A table tennis robot hangs on the table by a hinged plate. The hinge bar's top lies in the player's view and is the place for a printed mark.

- Bar top: 96 mm wide and 34 mm deep, smooth black ABS. Its left and right edges are rounded by 2.5 mm, which leaves about 90 mm flat across the width.
- Hands push on the bar each time the plate is folded, so the mark must not peel or rub off.
- Indoor use, with sweat and occasional wiping.
- Nothing above the bar limits the height, but the mark should feel flush.
- Needed: 15,000 a year.

A separate film lets the mark change without touching the bar's mould. I use polycarbonate, 0.3 mm thick: thin enough to feel flush, and it can be printed on its back, where hands don't rub the ink. It is die-cut from sheet and held by adhesive.

The label is 84 x 13 mm. Across the width that leaves about 3 mm of flat on each side, so no end lies on a rounded edge, where it would start to lift. The corners have a 2 mm radius, because a sharp corner is the first place a fingernail catches.

The part in build123d (millimetres):

```python
"""Hinge label."""

from math import acos, sin, tan
from build123d import *

FILM = 0.3
HINGE_LABEL = (84, 13)


def level(z):
    """Sketch plane (x, y) at a height; depth runs up."""
    return Plane.XY.offset(z)


def outline(*corners):
    """A face through corners (u, v) or (u, v, radius)."""
    ends = []
    for before, corner, after in zip(corners[-1:] + corners[:-1], corners, corners[1:] + corners[:1]):
        at, radius = Vector(*corner[:2]), sum(corner[2:])
        a, b = (Vector(*before[:2]) - at).normalized(), (Vector(*after[:2]) - at).normalized()
        half = acos(a.dot(b)) / 2
        run = radius / tan(half)
        ends.append((at + a * run, at + (a + b).normalized() * (radius / sin(half) - radius) if radius else None, at + b * run))
    edges = []
    for (start, middle, end), following in zip(ends, ends[1:] + ends[:1]):
        if middle is not None:
            edges.append(Edge.make_three_point_arc(start, middle, end))
        if (following[0] - end).length > 1e-6:
            edges.append(Edge.make_line(end, following[0]))
    face = Face(Wire(edges))
    return face if face.normal_at().Z > 0 else -face


def rect(u0, u1, v0, v1, r=0):
    return outline((u0, v0, r), (u1, v0, r), (u1, v1, r), (u0, v1, r))


def prism(plane, face, depth, draft=0):
    """The face extruded from the plane; with draft it narrows on its way."""
    solid = Solid.extrude(face.face(), (0, 0, depth))
    if draft:
        walls = [f for f in solid.faces() if abs(f.normal_at().Z) < 0.5]
        solid = solid.draft(walls, Plane.XY, draft if depth > 0 else -draft)
    return solid.moved(plane.location)


def pad(plane, face, depth, draft=0):
    add(prism(plane, face, depth, draft))


def make_label(w, h, r):
    with BuildPart() as label:
        pad(level(0), rect(-w / 2, w / 2, -h / 2, h / 2, r), FILM)
    return label.part


result = make_label(*HINGE_LABEL, 2)
```
